- Fairing that completes one side of a drone's round camera ball, over the yoke arm that carries it. Datum: ball centre; x toward this side, y aft, z up.
- Ball: radius 45 mm, cut flat at x 35.2. It turns past this part and must not touch it.
- Yoke arm: 20 mm high, from x 37 to 41, starting at y -10 and running aft out of the ball. The fairing stays fixed to it.
- Pitch motor: 26 mm across, on the x axis, ending at x 37.
- Four M2 screw heads stand on the arm's outer face, to x 43, within 8 mm of the axis. They must be reachable for service.
- A separate cover closes that access. Its recess: y -19 to 10, z -10 to 18, its seat at 44.5 mm radius. The cover is 0.15 mm smaller on every side.
- Wind, rain, sun; no other load. 120 a year.

The outside is given by the ball: a dome of 45 mm radius, cut off at x 35.8 so that 0.6 mm of air remains to the turning flat. A 52 mm round outline trims the dome's edge, which would otherwise taper to nothing; it leaves a rim about 0.9 mm wide.

A slot 20.2 mm high drops the dome over the yoke arm with 0.1 mm a side for glue, and opens outward behind y 12. The arm leaves the ball only at y 15.6 to 18.5; opening sooner keeps the dome's edge over it about 1.2 mm thick at its thinnest. Bonding is enough, as only wind pulls on it.

Inside, a shallow 27 mm recess clears the motor. A 16.2 mm hole on the axis lets a driver reach all four screws, and a rectangular recess, 0.5 mm deep, seats the cover over it.

The dome, slot and recesses all open along x, so a plain two-part mould could form them, but 120 a year would hardly pay for one. So the part is PA12, printed from powder and painted.

CAD program (OpenSCAD, mm):

```openscad
// Left cheek. The dome that is bonded on the yoke's arm.

$fn = 180;

BOND = 0.1;  // glue gap on each side of the arm, and at its front
BALL_R = 45;
// the rim keeps a land, and so does the mouth over the yoke
CHEEK_X = 35.8;
CHEEK_D = 52;
CHEEK_END = 12;
COVER = [-19, 10, -10, 18];  // the recess of the raised rectangular cover: y from and to, z from and to
COVER_R = 2.5;
COVER_PROUD = 1.5;
COVER_SEAT = 0.5;
ACCESS_D = 16.2;
YOKE_X = 41;
YOKE_T = 4;
YOKE_H = 20;
YOKE_FRONT = -10;
TILT_MOTOR = [26, 11, 26];

ARC_STEPS = 24;
eps = 0.01;
half = YOKE_H / 2 + BOND;

// A cap of a ball about the x axis, trimmed to the cheek's rim.
module dome(r) {
    edge = asin(CHEEK_D / 2 / r);
    rotate([0, 90, 0])
        rotate_extrude()
            polygon(concat(
                [[0, CHEEK_X], [CHEEK_D / 2, CHEEK_X]],
                [for (i = [0:ARC_STEPS])
                    let (a = edge * (1 - i / ARC_STEPS))
                    [r * sin(a), r * cos(a)]]
            ));
}

module bore(x0, x1, d) {
    translate([x0, 0, 0])
        rotate([0, 90, 0])
            cylinder(d = d, h = x1 - x0);
}

module block(x0, x1, y0, y1, z0, z1) {
    translate([x0, y0, z0])
        cube([x1 - x0, y1 - y0, z1 - z0]);
}

module panel(x0, x1, y0, y1, radius) {
    offset(r = radius)
        offset(delta = -radius)
            translate([x0, y0])
                square([x1 - x0, y1 - y0]);
}

// A rectangular patch of spherical shell, from that radius outward.
module cover_patch(under) {
    difference() {
        translate([CHEEK_X + eps, 0, 0])
            rotate([90, 0, 90])
                linear_extrude(BALL_R + COVER_PROUD - CHEEK_X)
                    panel(COVER[0], COVER[1], COVER[2], COVER[3], COVER_R);
        dome(under);
    }
}

difference() {
    dome(BALL_R);
    cover_patch(BALL_R - COVER_SEAT);
    block(CHEEK_X - eps, YOKE_X, YOKE_FRONT - BOND, BALL_R, -half, half);
    block(CHEEK_X - eps, BALL_R, CHEEK_END, BALL_R, -half, half);
    bore(CHEEK_X - eps, YOKE_X - YOKE_T + 0.3, TILT_MOTOR[0] + 1);
    bore(YOKE_X - eps, BALL_R, ACCESS_D);
}
```
